A spring-driven pin shoots out of a fuse's end cap. This part guides it, seals round it, stops it and holds its housing.

Datum is the cap's outer face, with a 13.7 mm hole through a 1.2 mm copper wall. A paper disc is stuck over it, so nothing may stand proud. The pin is 9.8 mm across, with its tip 1 mm below datum at rest. Its 11.8 mm tail has a square shoulder 45 mm below datum and must stop after 32 mm of travel. The seal is a bought O-ring, 9.5 × 1.5 mm.

The housing's mouth is 6.2 mm below datum and tapped M14 × 1, 8.5 mm deep. At rest the housing holds the spring's force within itself; while the pin flies, the spring pushes the housing inward with up to 79 N. The pin arrives with up to 1.5 J, and a fault adds 2.8 MPa from inside. The joint to the cap must be gas-tight. 20,000 a year.

The stop fixes the length: 45 - 32 = 13 mm, ending in a square face that meets the pin's shoulder. All of that length guides the pin, in a reamed 10 mm bore, except for the seal's groove.

Free-cutting brass turns quickly and takes soft solder. Threading, reaming and grooving in one chucking keeps them on one axis.

A 17 mm flange sits under the cap's wall. Blow and pressure both push outward, so they press the flange against the copper. The solder seals, and holds the spring's 79 N during the stroke: about 1 MPa on the flange's 80 mm² ring. The flange is 5 mm thick, down to the housing's mouth. The 13.5 mm nose ends level with the cap.

The O-ring's groove is 12.3 mm across and 2 mm wide, which squeezes the cord by 17%. It lies inside the flange, where 2.35 mm of wall remains. A relief behind the flange lets the housing screw fully home.

The model, in build123d:

```python
"""Guide bush. Guides, seals and stops the pin. The flange bears under the cap's face, and the armed housing screws on."""

from build123d import *

CAP_T = 1.2
PIN_D = 9.8
PLAY = 0.2  # pin in bush
BUSH_D, BUSH_L, FLANGE_D, FLANGE_T = 13.5, 13, 17, 5
THREAD_D = 14
RELIEF_D = 12.6
RELIEF_W = 1.5
GLAND_D = 12.3
GLAND_W = 2
GLAND_TOP = 3
GUIDE_BORE = PIN_D + PLAY
HANGING = (Align.CENTER, Align.CENTER, Align.MAX)

bore, root, back = GUIDE_BORE / 2, RELIEF_D / 2, -CAP_T - FLANGE_T
with BuildPart() as bush:
    with BuildSketch(Plane.XZ):
        Polygon((bore, 0), (bore, -BUSH_L), (root, -BUSH_L), (THREAD_D / 2, THREAD_D / 2 - root - BUSH_L),
                (THREAD_D / 2, back - RELIEF_W), (root, back - RELIEF_W), (root, back), (FLANGE_D / 2, back),
                (FLANGE_D / 2, -CAP_T), (BUSH_D / 2, -CAP_T), (BUSH_D / 2, 0), align=None)
    revolve(axis=Axis.Z)
    with Locations((0, 0, -GLAND_TOP)):
        Cylinder(GLAND_D / 2, GLAND_W, align=HANGING, mode=Mode.SUBTRACT)

result = bush.part
```
